A hood door on a demolition machine needs a sunk hand grip behind its 190 × 100 mm window, through which the battery can also be switched off while the door is locked. The switch's handle turns in a 56 mm circle whose centre lies 30 mm from the window's centre, towards the lock and level with it, and its tip is 72 mm behind the door's inner face. Within that depth there is only the frame that the door closes on: it is 6 mm thick, lies against the inner face, and has its edge 7 mm below the window. A gloved hand pulls with perhaps 200 N, rain and dust blow in, and ten a year are made.

The grip is a tray of 3 mm S235, laser-cut as a cross and folded up on four sides. It measures 190 × 100 mm inside, like the window, so its rim can be welded to the back of the door around it. The lower wall is 3 mm thick and leaves 4 mm to the door's frame, so the weld under it gets a leg of 3 mm at most.

The walls stand square to the door, so they give a pull nothing but friction. The fingers reach through the opening in the floor and hook behind its edge on the lock's side. There the floor is 21 mm wide up to the wall; even if only the 26 mm straight part of the edge carried the pull, 200 N × 21 mm / (26 × 3² / 6 mm³) gives 108 N/mm², and S235 yields at 235. At 35 mm deep, the tray's back still stays 34 mm in front of the switch's handle, which leaves room for a gloved finger. The four walls stop 4.5 mm short of the corners, so the bends do not run into each other.

The floor has an opening of 94 × 66 mm, from 20 mm on one side of the centre to 74 on the other. It clears the 56 mm circle of the handle by 5 mm above and below and by 16 mm or more at the ends. Its corners are rounded to 20 mm for the hand, and its cut edges are broken by 0.3 mm, which is not drawn.

The model, in FreeCAD:

```python
"""Open door grip."""

import FreeCAD as App
import Part
from FreeCAD import Vector

SKIN, SKIN_R = 3, 4
GRIP_SIZE = (190, 100)


def trough(width, length, low, high, r):
    """A block along y, centred on the z axis, with its two long bottom edges rounded."""
    block = Part.makeBox(width, length, high - low, Vector(-width / 2, -length / 2, low))
    edges = [e for e in block.Edges
             if abs(e.CenterOfMass.z - low) < 1e-6 and abs(e.CenterOfMass.y) < 1e-6]
    return block.makeFillet(r, edges)


def channel(width, length, depth):
    """Sheet bent up along both long sides, with the inner width and depth given."""
    outside = trough(width + 2 * SKIN, length, -depth - SKIN, 0, SKIN_R + SKIN)
    inside = trough(width, length + 2, -depth, 10, SKIN_R)
    return outside.cut(inside)


def recess(size, depth):
    """A tray that is open at z = 0."""
    x, y, gap = size[0] / 2, size[1] / 2, SKIN_R + 0.5
    floor = Part.makeBox(2 * (x - SKIN_R), 2 * (y - SKIN_R), SKIN,
                         Vector(SKIN_R - x, SKIN_R - y, -depth - SKIN))
    ends = channel(2 * x, 2 * (y - gap), depth)
    sides = channel(2 * y, 2 * (x - gap), depth).rotated(Vector(0, 0, 0), Vector(0, 0, 1), 90)
    return floor.multiFuse([ends, sides]).removeSplitter()


def make_door_grip():
    return recess(GRIP_SIZE, 35)


def make_open_door_grip():
    window = Part.makeBox(94, 66, 10, Vector(-20, -33, -40))  # for the isolator
    upright = [e for e in window.Edges if abs(e.CenterOfMass.z + 35) < 1e-6]
    return make_door_grip().cut(window.makeFillet(20, upright))


result = make_open_door_grip()
Part.show(result)
```
